This is the last gear of a small drive that turns a robot's side brush at 170 rpm. Rated torque is 0.04 N m, and 0.12 at stall. Heights are from the inner face of the gearbox cover, positive toward the brush.

- An acetal pinion, module 0.8, 12 teeth, shift +0.3, drives it at a distance of 14.4 mm, between -5.0 and -0.4.
- The wheel beside that pinion has a radius of 14.8 mm. It reaches just past this gear's axis, at heights up to -5.0.
- The acetal cover offers a plain bore from 0.4 to 5.7, 7.18 mm at its wide end and narrowing by 0.6 degrees a side. A chamfer opens its mouth to 8 mm at 0.
- The brush has a hexagonal socket, 5.66 mm across flats, from 5.9 to 9.4. A 2.2 mm screw comes up through its middle.
- The user changes the brush; hair and dust get in from that side.
- 50,000 a year.

The neighbouring wheel crosses the axis, so this gear can't have a bearing on its inner side. It hangs from the cover's bore alone.

I mould it in PA6, which runs well against both acetal neighbours. The distance gives 24 teeth of module 0.8, with a shift of -0.3. They are 4.1 mm wide and start 0.5 mm clear of the wheel.

The journal is 7.05 mm across and narrows like the bore, with about 0.14 mm of play. At stall the teeth push 12.5 / cos 20° = 13.3 N, 2.85 mm outside the plain bore, so its near end carries 13.3 x 8.15 / 5.3 = 20 N. A step 10 mm across and 0.3 high takes the thrust, instead of the whole gear face.

Beyond the journal stands a hexagon, 5.6 mm across flats and 3.5 long, with a screw hole 7 mm deep. A 3 mm hole from the other end and a recess 2.1 mm deep under the teeth keep the walls thin enough to cool evenly.

The part in build123d (millimetres):

```python
"""Brush gear. z points toward the brush, and the inner face of the gearbox cover lies at z = 10.6."""

import math
from build123d import *

def polar(r, angle, about=(0, 0)):
    return about[0] + r * math.cos(math.radians(angle)), about[1] + r * math.sin(math.radians(angle))


SIDES = 1, -1
DRAFT = 0.6
SMALL_PILOT = 1.75
FLOOR_Z = 14.5
PRESSURE_ANGLE, BACKLASH = 20, 0.08
WHEEL_GEAR, MOP_GEAR, ROLLER_GEAR, BRUSH_GEAR = [(0.8, count, -0.3) for count in (46, 44, 32, 24)]
CASE_TOP = 12.6
GEAR_HEAD = 10.2
OUTPUT_FACE = 4.1


def tip(gear):
    return gear[0] * (gear[1] / 2 + 1 + gear[2])


BRUSH_HEX = 5.6
BRUSH_CASE_Z = FLOOR_Z + CASE_TOP


def level(z):
    return Plane.XY.offset(z)


def on(where):
    return where if isinstance(where, Plane) else level(where)


def discs(where, d, places=((0, 0),), bore=0):
    with BuildSketch(on(where)) as sketch:
        with Locations(*places):
            Circle(d / 2)
            if bore:
                Circle(bore / 2, mode=Mode.SUBTRACT)
    return sketch.sketch


def hexagon(z, flats):
    with BuildSketch(level(z)) as sketch:
        RegularPolygon(flats / 2, 6, major_radius=False)
    return sketch.sketch


def teeth(z, gear):
    """Involute spur teeth, the first on +x."""
    module, count, shift = gear
    angle = math.radians(PRESSURE_ANGLE)
    pitch, root = module * count / 2, module * (count / 2 - 1.25 + shift)
    base = pitch * math.cos(angle)

    def involute(r):
        roll = math.acos(min(base / r, 1))
        return math.tan(roll) - roll

    def flank(r, side):
        return polar(r, side * math.degrees((math.pi / 2 + 2 * shift * math.tan(angle) - BACKLASH) / count + involute(pitch) - involute(r)))

    start = max(base, root - module / 10)
    with BuildSketch() as tooth:
        with BuildLine():
            for side in SIDES:
                ThreePointArc(*[flank(r, side) for r in (start, (start + tip(gear)) / 2, tip(gear))])
            Line(flank(tip(gear), 1), flank(tip(gear), -1))
            Polyline(flank(start, 1), (root / 2, 0), flank(start, -1))
        make_face()
    with BuildSketch(level(z)) as sketch:
        Circle(root)
        with PolarLocations(0, count):
            add(tooth.sketch)
    return sketch.sketch


BRUSH_HUB_TOP = 10.6
BRUSH_SOCKET_Z = 7.1

foot = GEAR_HEAD - OUTPUT_FACE
with BuildPart() as gear:
    extrude(teeth(foot, BRUSH_GEAR), OUTPUT_FACE)
    extrude(discs(foot, 2 * tip(BRUSH_GEAR) - 7.5), 2.1, mode=Mode.SUBTRACT)
    extrude(discs(GEAR_HEAD, 10), 0.3)
    extrude(discs(GEAR_HEAD, 7.05), BRUSH_CASE_Z - BRUSH_HUB_TOP - GEAR_HEAD, taper=DRAFT)
    extrude(hexagon(BRUSH_CASE_Z - BRUSH_HUB_TOP, BRUSH_HEX), BRUSH_HUB_TOP - BRUSH_SOCKET_Z, taper=DRAFT)
    extrude(discs(BRUSH_CASE_Z - BRUSH_SOCKET_Z, SMALL_PILOT), -7, taper=DRAFT, mode=Mode.SUBTRACT)
    extrude(discs(foot, 3), BRUSH_CASE_Z - BRUSH_SOCKET_Z - 7 - foot, taper=DRAFT, mode=Mode.SUBTRACT)

result = gear.part
```
